This is the fixed frame of an 88 mm drone motor, used in spray mist. Heights start at its mounting face; angles start at the lead exit.

- Drone plate: M4 threads, four on a 40 mm circle, four on a 32 mm circle, staggered by 45°
- Two 17 × 26 × 5 mm bearings, outer rings at 3.5–8.5 and 14.5–19.5 mm
- Between them a spacer turns with the inner rings; its collar is 23.4 mm in diameter and needs 0.3 mm of room all round
- Stator core: 57 mm bore, underside at 9.7 mm, 10.15 mm high, bare steel out to 60.2 mm diameter. A round key, 2.8 mm across, is centred 29.5 mm from the axis at 30°.
- Rotor runs 0.4 mm outside the core; its ring's lower edge is at 9.0 mm
- Coils hang down to 7.3 mm; three 2.7 mm leads pass out beneath them
- Cooling air must pass through
- Loads: 80 N lift, 5 N m tilting, 3 N m torque
- 1,500 a year

The 0.4 mm rotor gap decides the process. Both bearing seats and the 56.9 mm core seat are turned in one chucking from 6061-T6 bar, with one bearing seat reached through the 24 mm bore between them. Milling and anodising follow.

That narrower bore forms a 6 mm step between the outer rings, and the lower ring pushes the lift into it. The core lies on a 60 mm ledge. An undercut 0.8 mm high lets its sharp bore edge lie flat, and a 3 mm round keyway takes its key.

Four curved slots and eight windows let air through. The skirt stops at 4.5 mm, leaving 2.8 mm under the coils for the leads. They leave below a rim whose top clears the turning ring by 0.5 mm.

The floor gives the outer screws 4.5 mm of thread. The inner threads cut into the bearing tube and leave 1.0 mm to the lower seat, which is the weak spot.

The model, in FreeCAD:

```python
"""Base."""

from math import cos, radians, sin, tan

import FreeCAD as App
import Part
from FreeCAD import Vector

MOTOR_D = 88
EDGE = 0.3
LEAD_IN = 0.5
DRILL_POINT = 118
M4 = 4
M4_DRILL = 3.3
THREAD_MOUTH = 0.25
BEARING_D = 26
BEARING_W = 5
BEARING_SEAT_D = BEARING_D + 0.02  # H7, with retaining compound
LOWER_BEARING_Z, UPPER_BEARING_Z = 3.5, 14.5
STEP_Z = LOWER_BEARING_Z + BEARING_W
MOUNT_FACE_D = 46
ARMS, ARM_ANGLE, ARM_TIP_Z = 8, 10, 4
BASE_RIM_BORE, BASE_RIM_Z, BASE_RIM_TOP = 81.5, 5.8, 8.5
SKIRT_D, SKIRT_CORNER = 68, 2.5
SKIRT_TOP = 4.5  # leaves room for the leads between the arms and the coils
FLOOR_Z = 4.5  # one diameter of thread for the mounting screws
TUBE_D, TUBE_TOP = 30, 19.8
STEP_BORE = 24
CARRIER_BORE, STATOR_BORE = 54, 57
SEAT_D = STATOR_BORE - 0.1  # the core is centred from the bearing seat while its glue cures
LEDGE_D, STACK_Z = 60, 9.7  # sets the core level with the magnets
UNDERCUT_D, UNDERCUT_W = SEAT_D - 0.3, 0.8  # lets the core's sharp bore lie flat on the ledge
VENTS, VENT_CIRCLE, VENT_W, VENT_ARC, VENT_TOP = 4, 52, 5, 64, 5.5
MOUNT_HOLES, MOUNT_OUTER, MOUNT_INNER = 4, 40, 32  # ISO metric M4, for the drone's motor mount
MOUNT_STAGGER = 180 / MOUNT_HOLES
MOUNT_TAP_DEPTH, MOUNT_DRILL_DEPTH = 10.5, 12.5
KEY_ANGLE = 30
KEYWAY_D = 3
KEY_CIRCLE = 59


def polar(r, angle, z=0):
    return Vector(r * cos(radians(angle)), r * sin(radians(angle)), z)


def circles(part, d, z):
    """The round edges of diameter d about the axis at height z."""
    return [e for e in part.Edges
            if isinstance(e.Curve, Part.Circle) and abs(e.Curve.Radius - d / 2) < 1e-3
            and (e.Curve.Center - Vector(0, 0, z)).Length < 1e-3]


def point_length(d):
    return d / 2 / tan(radians(DRILL_POINT / 2))


def turned(points):
    """A solid of revolution about Z from (radius, height) points."""
    corners = [Vector(r, 0, z) for r, z in points]
    face = Part.Face(Part.makePolygon(corners + corners[:1]))
    return face.revolve(Vector(0, 0, 0), Vector(0, 0, 1), 360)


def around(shape, count, start=0):
    """Copies of the shape, evenly spaced about Z."""
    return [shape.rotated(Vector(0, 0, 0), Vector(0, 0, 1), start + i * 360 / count) for i in range(count)]


def base_window():
    """The opening between two arms, open to the outside."""
    half = (360 / ARMS - ARM_ANGLE) / 2
    a, b = polar(SKIRT_D / 2, -half), polar(SKIRT_D / 2, half)
    c, d = polar(MOTOR_D, half), polar(MOTOR_D, -half)
    outline = Part.Wire([
        Part.Arc(a, polar(SKIRT_D / 2, 0), b).toShape(),
        Part.LineSegment(b, c).toShape(),
        Part.LineSegment(c, d).toShape(),
        Part.LineSegment(d, a).toShape(),
    ])
    window = Part.Face(outline).extrude(Vector(0, 0, BASE_RIM_Z))
    corners = [e for e in window.Edges
               if abs(e.CenterOfMass.z - BASE_RIM_Z / 2) < 1e-3 and e.CenterOfMass.x < SKIRT_D / 2]
    return window.makeFillet(SKIRT_CORNER, corners)


def vent():
    """A curved slot with round ends."""
    r, half = VENT_CIRCLE / 2, VENT_ARC / 2
    inner, outer = r - VENT_W / 2, r + VENT_W / 2
    start_cap = polar(r, -half) + polar(VENT_W / 2, -half - 90)
    end_cap = polar(r, half) + polar(VENT_W / 2, half + 90)
    outline = Part.Wire([
        Part.Arc(polar(outer, -half), polar(outer, 0), polar(outer, half)).toShape(),
        Part.Arc(polar(outer, half), end_cap, polar(inner, half)).toShape(),
        Part.Arc(polar(inner, half), polar(inner, 0), polar(inner, -half)).toShape(),
        Part.Arc(polar(inner, -half), start_cap, polar(outer, -half)).toShape(),
    ])
    return Part.Face(outline).extrude(Vector(0, 0, VENT_TOP))


base = turned([
    (BEARING_SEAT_D / 2, 0), (MOUNT_FACE_D / 2, 0), (MOTOR_D / 2, ARM_TIP_Z),
    (MOTOR_D / 2, BASE_RIM_TOP), (BASE_RIM_BORE / 2, BASE_RIM_TOP), (BASE_RIM_BORE / 2, SKIRT_TOP),
    (LEDGE_D / 2, SKIRT_TOP), (LEDGE_D / 2, STACK_Z), (UNDERCUT_D / 2, STACK_Z),
    (UNDERCUT_D / 2, STACK_Z + UNDERCUT_W), (SEAT_D / 2, STACK_Z + UNDERCUT_W), (SEAT_D / 2, TUBE_TOP),
    (CARRIER_BORE / 2, TUBE_TOP), (CARRIER_BORE / 2, FLOOR_Z), (TUBE_D / 2, FLOOR_Z), (TUBE_D / 2, TUBE_TOP),
    (BEARING_SEAT_D / 2, TUBE_TOP), (BEARING_SEAT_D / 2, UPPER_BEARING_Z), (STEP_BORE / 2, UPPER_BEARING_Z),
    (STEP_BORE / 2, STEP_Z), (BEARING_SEAT_D / 2, STEP_Z),
])
base = base.makeChamfer(LEAD_IN, circles(base, TUBE_D, TUBE_TOP) + circles(base, BEARING_SEAT_D, 0))
base = base.makeChamfer(EDGE, circles(base, BEARING_SEAT_D, TUBE_TOP) + circles(base, SEAT_D, TUBE_TOP)
                        + circles(base, CARRIER_BORE, TUBE_TOP) + circles(base, MOTOR_D, BASE_RIM_TOP))

# Eight windows; the arms between them stand proud of the rim
base = base.cut(around(base_window(), ARMS))

# Four curved vents, which run under the foot of the stator carrier
base = base.cut(around(vent(), VENTS, MOUNT_STAGGER))

# Mounting face: 4 x M4 on 40 and 4 x M4 on 32; the inner threads graze the bearing tube
outer_hole = turned([
    (0, 0), (M4 / 2 + THREAD_MOUTH, 0), (M4 / 2, THREAD_MOUTH), (M4 / 2, FLOOR_Z), (0, FLOOR_Z),
])
inner_hole = turned([
    (0, 0), (M4 / 2 + THREAD_MOUTH, 0), (M4 / 2, THREAD_MOUTH), (M4 / 2, MOUNT_TAP_DEPTH),
    (M4_DRILL / 2, MOUNT_TAP_DEPTH), (M4_DRILL / 2, MOUNT_DRILL_DEPTH),
    (0, MOUNT_DRILL_DEPTH + point_length(M4_DRILL)),
])
base = base.cut(around(outer_hole.translated(Vector(MOUNT_OUTER / 2, 0, 0)), MOUNT_HOLES))
base = base.cut(around(inner_hole.translated(Vector(MOUNT_INNER / 2, 0, 0)), MOUNT_HOLES, MOUNT_STAGGER))

# Keyway that clocks the core and carries its torque
base = base.cut(Part.makeCylinder(KEYWAY_D / 2, TUBE_TOP, polar(KEY_CIRCLE / 2, KEY_ANGLE, STACK_Z)))

result = base.removeSplitter()
Part.show(result)
```
